The suction fan of a robot vacuum cleaner weighs 140 g and spins at up to 24,000 rpm; its hum must not reach the body. It hangs by three lugs, each 2 mm thick with a 5 mm hole. Through each hole goes a screw with a shoulder 4.6 mm in diameter and 4.6 mm long, which clamps against a plastic post, 6.5 to 7 mm across at its top; the screw's head has an 8 mm flange. The lug must float midway along that shoulder, isolated on both its faces by identical parts, which are what you are to design. At the tightest lug the fan's casing stands 4.6 mm from the screw's axis. The air is warm and dry. With two at each lug, 600,000 are used a year.

The shoulder is 4.6 mm long and the lug takes 2 mm, so 1.3 mm remains on each side. A flat washer 1.5 mm thick fills that with 0.2 mm of squeeze, 13 per cent. That holds the lug without rattle and leaves the rubber soft. The screw's shoulder sets the squeeze, so the fitter's torque can't change it.

EPDM keeps its spring in warm air. The fan's hum is at 24,000 / 60 = 400 Hz, and soft rubber on both faces leaves no hard path through them. Sideways there is only air: the lug's 5 mm hole clears the 4.6 mm shoulder by (5 - 4.6) / 2 = 0.2 mm all round, and a lug that rests against its screw passes the hum on. The washers don't centre the lug, so a jig must hold the fan central, within 0.1 mm, while the screws are driven; the washers' grip then keeps it there.

The bore is 4.6 mm, the shoulder's own size, so the washer centres itself. The outside is 9 mm: it covers the post and the screw's flange all round, and just clears the casing at the tightest lug. Once squeezed it may touch there, which does no harm, since casing and lug are one part.

A flat ring needs no mould. At 600,000 a year it is cut from sheet, many at a stroke, and both sides are alike, so it can't be fitted wrongly.

CAD program (CadQuery, mm):

```python
"""Fan mount."""

import cadquery as cq

MOUNT_T, FAN_SHOULDER = 1.5, 4.6  # a rubber washer on each side of a lug; the screw's shoulder sets their squeeze

thickness = MOUNT_T

result = cq.Workplane("XY").circle(9 / 2).circle(FAN_SHOULDER / 2).extrude(thickness)
```
